- Carries the long upper run of a drive chain, so that it doesn't sag onto switches below.
- Chain: 08B-1, 0.7 kg/m, 16 mm wide over its plates; its middle runs 20 mm from a steel wall.
- Datum: the lower edge of the chain when straight.
- Supports stand 620 mm apart along a 2.9 m run.
- The chain runs both ways at 0.36 m/s and may droop between supports.
- A driver on the lower run passes 73 mm under the datum.
- It works beside open packs, so no oil bath. 480 a year.

Each slide carries 0.62 m of chain, about 4 N, so friction and wear decide, not strength. Acetal runs against steel chain with little grease and is sawn from flat bar.

The section is 30 mm wide and 25 mm high. The chain covers 12 to 28 mm from the wall, so it stays on the slide with 2 mm to spare, and nearly 50 mm is left above the passing driver.

A drooping chain would catch on a square end. Both ends therefore have 30° ramps: 150 mm long at the bottom, 63 mm flat on top. As the ramps match, the slide works in both directions and on either wall.

Two M6 screws, 50 mm apart, go sideways through to the wall, 12.5 mm below the chain. Their heads are countersunk, so nothing sticks out.

CAD program (FreeCAD, mm):

```python
"""Chain slide. Along Z, with its top toward +Y and its countersinks toward +X.

The origin is the middle of the block: 12.5 mm under the datum, the chain's lower edge, and 15 mm from the wall.
"""

import math
import FreeCAD as App
import Part
from FreeCAD import Vector

X = Vector(1, 0, 0)
CLEAR = {5: 5.5, 6: 6.6, 8: 9, 10: 11, 12: 13.5, 16: 17.5}
SUNK_HEAD = 2.24
CHAIN_SLIDE, SLIDE_L, SLIDE_RAMP, SLIDE_SCREWS = (30, 25), 150, 30, (-25, 25)  # a ramp's angle at each end

w, h = CHAIN_SLIDE
ramp = h / math.tan(math.radians(SLIDE_RAMP))
profile = Part.makePolygon([
    Vector(-w / 2, -h / 2, -SLIDE_L / 2),
    Vector(-w / 2, -h / 2, SLIDE_L / 2),
    Vector(-w / 2, h / 2, SLIDE_L / 2 - ramp),
    Vector(-w / 2, h / 2, -SLIDE_L / 2 + ramp),
    Vector(-w / 2, -h / 2, -SLIDE_L / 2),
])
pad = Part.Face(profile).extrude(X * w)

d, sink = CLEAR[6], SUNK_HEAD * 6
holes = []
for z in SLIDE_SCREWS:
    p = Vector(w / 2, 0, z)
    holes.append(Part.makeCylinder(d / 2, w, p, -X))
    holes.append(Part.makeCone(sink / 2, d / 2, (sink - d) / 2, p, -X))

result = pad.cut(holes).removeSplitter()
Part.show(result)
```
